One blade of a two-bladed folding propeller that turns clockwise seen from above, on an electric multirotor.

- Pivot: vertical, 21 mm from the rotor axis. A bronze bush, 10 outside and 6 long, is pressed into the blade and turns on a pin.
- Plates above and below leave 6 mm between their 18 mm washers.
- The motor below is 70 across; its top is 8.5 under the blade's mid-plane.
- Neighbouring rotor axes are 714 apart, and the discs must not overlap.
- Lift per blade: 13 N at 3,450 rpm, 31 N at 5,300 rpm, the governed limit.
- Pull on the pin at 5,300 rpm: 1,600 N at most.
- Must fold by 80° or more either way: both blades of a rotor are laid back along its arm, one toward its trailing edge and the other toward its leading edge.
- Rain, and air at up to 40 °C.
- 2,000 a year, closely alike in weight. No laminating is available.

A twisted blade made 2,000 times a year, each like the last, asks for a mould. I use nylon with 30% glass.

The tip is at radius 301, which leaves 112 mm between discs. The chord is widest at radius 90, 53 mm, set at about 14°, and falls to 16 mm at the tip. Nylon is soft in twist, so the blade is about a tenth of its chord thick: 5 mm at the widest place and 1.4 at the tip. I estimate flutter at 5,800 rpm in warm, damp nylon, close enough to 5,300 that a spin test must confirm it.

The estimated pull is 1,550 N. The eye is 6 thick in a root 21 wide, so beside the 10 mm bore it has 65 mm² and sees 24 MPa.

The root is 5.5 thick, and its trailing side keeps the full width for 20 mm past the pivot. If it narrowed sooner, the load would meet the thin trailing edge in a notch.

The part in CadQuery (millimetres):

```python
"""Blade CW."""

import math
import cadquery as cq

PIVOT_R = 21
ROOT_WIDTH, ROOT_THICK, ROOT_NECK, ROOT_POINT = 21, 5.5, 20, (36, 5)  # the root keeps its width past the start of the thin trailing edge
EYE_THICK = 6
EYE_BORE = 10
BLADE_ROWS = ((33, 8.5, -9, 0, 0, 3.4), (41, 12.2, -14, 0.8, -2.4, 3.9), (52, 16.5, -23.5, 2, -6.2, 4.3), (68, 19.5, -30, 3, -9.6, 4.7),
              (90, 20.5, -31, 3.2, -10, 5), (122, 19.5, -27.5, 3, -8.5, 4.7), (165, 17.5, -22, 2.7, -6, 4),
              (215, 15, -15.5, 2.4, -3.2, 3.1), (264, 12, -10, 2.2, -1, 2.1), (301, 9.5, -6.5, 2, 0.2, 1.4))
AIRFOIL = ((0, 0), (0.05, 0.56), (0.14, 0.89), (0.28, 1), (0.52, 0.79), (0.78, 0.39), (1, 0))
BLADE_EDGE = 0.8


def even(rows, count):
    """Rows at even steps of their first size, on curves through the given ones that never overshoot."""
    rates = [[(v - u) / (b[0] - a[0]) for u, v in zip(a, b)] for a, b in zip(rows, rows[1:])]
    slopes = [rates[0], *([2 * p * q / (p + q) if p * q > 0 else 0 for p, q in zip(a, b)] for a, b in zip(rates, rates[1:])), rates[-1]]
    out = []
    for i in range(count):
        x = rows[0][0] + (rows[-1][0] - rows[0][0]) * i / (count - 1)
        k = max(j for j in range(len(rows) - 1) if rows[j][0] <= x)
        h = rows[k + 1][0] - rows[k][0]
        t = (x - rows[k][0]) / h
        out.append([(1 + 2 * t) * (1 - t) ** 2 * a + t * (1 - t) ** 2 * h * p + t * t * (3 - 2 * t) * b + t * t * (t - 1) * h * q
                    for a, b, p, q in zip(rows[k], rows[k + 1], slopes[k], slopes[k + 1])])
    return out


def blade_stations(hand):
    """Leading edge, trailing edge and thickness along a blade, from its pivot."""
    return [(cq.Vector(r - PIVOT_R, hand * lead, lead_z), cq.Vector(r - PIVOT_R, hand * trail, trail_z), thick)
            for r, lead, trail, lead_z, trail_z, thick in even(BLADE_ROWS, 28)]


hand = -1
bore = EYE_BORE

sections = []
for lead, trail, thick in blade_stations(hand):
    skins = [[lead + (trail - lead) * along + cq.Vector(0, 0, side * (BLADE_EDGE / 2 + share * full * (thick - BLADE_EDGE))) for along, full in AIRFOIL]
             for side, share in ((1, 0.7), (-1, 0.3))]
    steps = [math.sqrt(along + 0.02) for along, _ in AIRFOIL]
    back, face = (cq.Edge.makeSpline(skin, parameters=steps) for skin in skins)
    sections.append(cq.Wire.assembleEdges([back, cq.Edge.makeLine(skins[0][-1], skins[1][-1]), face, cq.Edge.makeLine(skins[1][0], skins[0][0])]))
blade = cq.Workplane(obj=cq.Solid.makeLoft(sections))

half = ROOT_WIDTH / 2
root = (
    cq.Workplane("XY", origin=(0, 0, -ROOT_THICK / 2))
    .moveTo(0, -hand * half)
    .lineTo(ROOT_NECK, -hand * half)
    .lineTo(ROOT_POINT[0], hand * (ROOT_POINT[1] + 1))
    .lineTo(ROOT_POINT[0], hand * (ROOT_POINT[1] + 4))
    .lineTo(0, hand * half)
    .threePointArc((-half, 0), (0, -hand * half))
    .close()
    .extrude(ROOT_THICK)
)

result = (
    blade
    .union(root)
    .union(cq.Workplane("XY").cylinder(EYE_THICK, ROOT_WIDTH / 2 - 0.5))
    .cut(cq.Workplane("XY").cylinder(EYE_THICK, bore / 2))
)
```
